A robot arm's shoulder is driven by a worm wheel in the middle of a short shaft. Two cheeks, one at each end, carry the arm. Positions are from the worm's plane, in mm.

- Wheel hub: −11 to 8. Ball bearings: −25 to −18 and 18 to 25. Cheek hubs: −39 to −25 and 25 to 39.
- A spacer fills −18 to −11, and an encoder's rotor fills 8 to 18.
- All bores are 35 mm.
- Wheel and cheeks each have two opposite keyways, 10 mm wide. The keys are 8 mm high.
- The cheeks go on last, from outside.
- Covers leave room out to −45 and 65.
- Torque: 80 Nm rated and 150 Nm peak, reversing. One cheek may take all of it.
- 20 a year.

The neighbours already form an unbroken row from −39 to 39, so the shaft needs no shoulder. It is a plain 35 mm bar of 7075, 87 mm long, with a circlip groove outside each cheek to hold the row together.

Keys come in opposite pairs. At 150 Nm each carries 150 / (2 × 0.0175) = 4,290 N. The worst place is a cheek that takes it all. On its 12 mm keys, which stand 3 mm proud, that is 119 MPa; a single key would make it 238. The outer keyways run out through the ends, so the cheeks slide on over their keys.

A 20 mm bore takes out 77 g and leaves 2.5 mm under the 5 mm deep keyways. Counting only the 25 by 20 mm ring that no keyway touches, torsion is 150,000 / 1,811 = 83 MPa, far below the alloy's limit.

The model, in OpenSCAD:

```openscad
// Shoulder shaft.

$fn = 192;

shaft = 35;
bore = 20;
key = 10;
CHEEK_FROM = 27;
CHEEK_TO = 39;
SHOULDER_SHAFT_HALF = 43.5;
KEYWAY = 5;  // DIN 6885: depth in shaft
KEY_CORNER = 1.6;
CLIP = [33, 1.5];  // DIN 471 groove diameter; thickness of the lugless spiral ring
LEAD_IN = 0.4;
PRESS = 0.01;
WHEEL_KEY = [-10.5, 7.5];  // from and to, under the wheel

d = shaft + PRESS;
end = SHOULDER_SHAFT_HALF;
groove_end = CHEEK_TO + CLIP[1] + 0.1;

// The hollow shaft with its clip grooves; the end corners get a lead-in chamfer.
module turned() {
    rotate_extrude()
        polygon([
            [bore / 2 + LEAD_IN, -end],
            [d / 2 - LEAD_IN, -end],
            [d / 2, -end + LEAD_IN],
            [d / 2, -groove_end],
            [CLIP[0] / 2, -groove_end],
            [CLIP[0] / 2, -CHEEK_TO],
            [d / 2, -CHEEK_TO],
            [d / 2, CHEEK_TO],
            [CLIP[0] / 2, CHEEK_TO],
            [CLIP[0] / 2, groove_end],
            [d / 2, groove_end],
            [d / 2, end - LEAD_IN],
            [d / 2 - LEAD_IN, end],
            [bore / 2 + LEAD_IN, end],
            [bore / 2, end - LEAD_IN],
            [bore / 2, -end + LEAD_IN]
        ]);
}

// Two opposite seats, which run on past their keys by the cutter's radius.
module paired_keyways(start, stop) {
    for (turn = [0, 180])
        rotate([0, 0, turn])
            translate([shaft / 2 - KEYWAY, 0, 0])
                rotate([90, 0, 90])
                    linear_extrude(KEYWAY + 1)
                        offset(r = KEY_CORNER)
                            translate([-key / 2 + KEY_CORNER, start])
                                square([key - 2 * KEY_CORNER, stop - start]);
}

difference() {
    turned();
    // under the near cheek, the wheel and the far cheek
    for (span = [[-end, -CHEEK_FROM], WHEEL_KEY, [CHEEK_FROM, end]])
        paired_keyways(span[0], span[1]);
}
```
